A grapple jaw is welded up round a cross tube. Near each end, this part ties the tube to the jaw's pivot and to the pin of a brace that makes both jaws move together.

Datum: the pivot's axis; x toward the other jaw, y up, jaw nearly shut.

- Pivot pin: 40 mm at (0, 0), 65 kN on this part.
- Brace pin: 35 mm at (36, −86), 45 kN on this part.
- Cross tube: 88.9 mm outside, centred at (−123, −73).
- Along the pins there is 17 mm between the brace and the body's pivot boss, both of which move past this part.
- Loads reverse with every grip; stones and logs strike the jaw.
- 800 a year.

Both pins and the tube stand square to one plane, so a flat plate carries the load without twist. It is laser-cut from 15 mm S355, which leaves 1 mm on each side in the 17 mm gap.

The brace pin bears with 45,000 / (35 × 15) = 86 MPa, and the pivot pin with 65,000 / (40 × 15) = 108. Round the brace pin the radius is 38 mm, which leaves 20.5 mm of steel beside the hole. Round the pivot it is 46 mm.

The plate ends in a hollow that fits the tube over 160°. This gives a weld seam of about 124 mm on each face, and seats the plate on the tube before welding. Straight tangents join the rounds, so there is no notch between the pins. Both pin holes are bored to size in the welded jaw, in line with their fellows, because welding moves them. The model shows them finished; the laser must cut them 3 mm smaller, at 37 and 32 mm, to leave 1.5 mm all round for boring.

The model, in CadQuery:

```python
"""Low ear."""

import math
import cadquery as cq

PIVOT_D = 40
EAR_T = 15
TUBE_AT = (-123, -73)
TUBE_D = 88.9
LOWER_EYE = (36, -86)
LINK_PIN_D = 35


def polar(r, angle):
    return r * math.cos(math.radians(angle)), r * math.sin(math.radians(angle))


def foot(angle):
    """A corner of the plate on the cross tube."""
    x, y = polar(TUBE_D / 2, angle)
    return TUBE_AT[0] + x, TUBE_AT[1] + y


def tangent(start, end):
    """The ends of the tangent between circles (x, y, r), anticlockwise round both; r = 0 is a corner."""
    (x0, y0, r0), (x1, y1, r1) = start, end
    way = math.atan2(y1 - y0, x1 - x0) - math.asin((r1 - r0) / math.hypot(x1 - x0, y1 - y0))
    out_x, out_y = math.sin(way), -math.cos(way)
    return (x0 + out_x * r0, y0 + out_y * r0), (x1 + out_x * r1, y1 + out_y * r1)


def make_low_ear():
    """A plate that stands on the cross tube between two angles."""
    first, last = foot(98), foot(-62)
    eye, pivot = (*LOWER_EYE, 38), (0, 0, 46)
    _, eye_start = tangent((*last, 0), eye)
    eye_end, pivot_start = tangent(eye, pivot)
    pivot_end, _ = tangent(pivot, (*first, 0))

    return (
        cq.Workplane("XY")
        .moveTo(*first)
        .lineTo(*last)
        .lineTo(*eye_start)
        .tangentArcPoint(eye_end, relative=False)
        .lineTo(*pivot_start)
        .tangentArcPoint(pivot_end, relative=False)
        .close()
        .extrude(EAR_T)
        .moveTo(*TUBE_AT).circle(TUBE_D / 2).extrude(EAR_T, combine="cut")
        .moveTo(0, 0).circle(PIVOT_D / 2).extrude(EAR_T, combine="cut")
        .moveTo(*LOWER_EYE).circle(LINK_PIN_D / 2).extrude(EAR_T, combine="cut")
    )


result = make_low_ear()
```
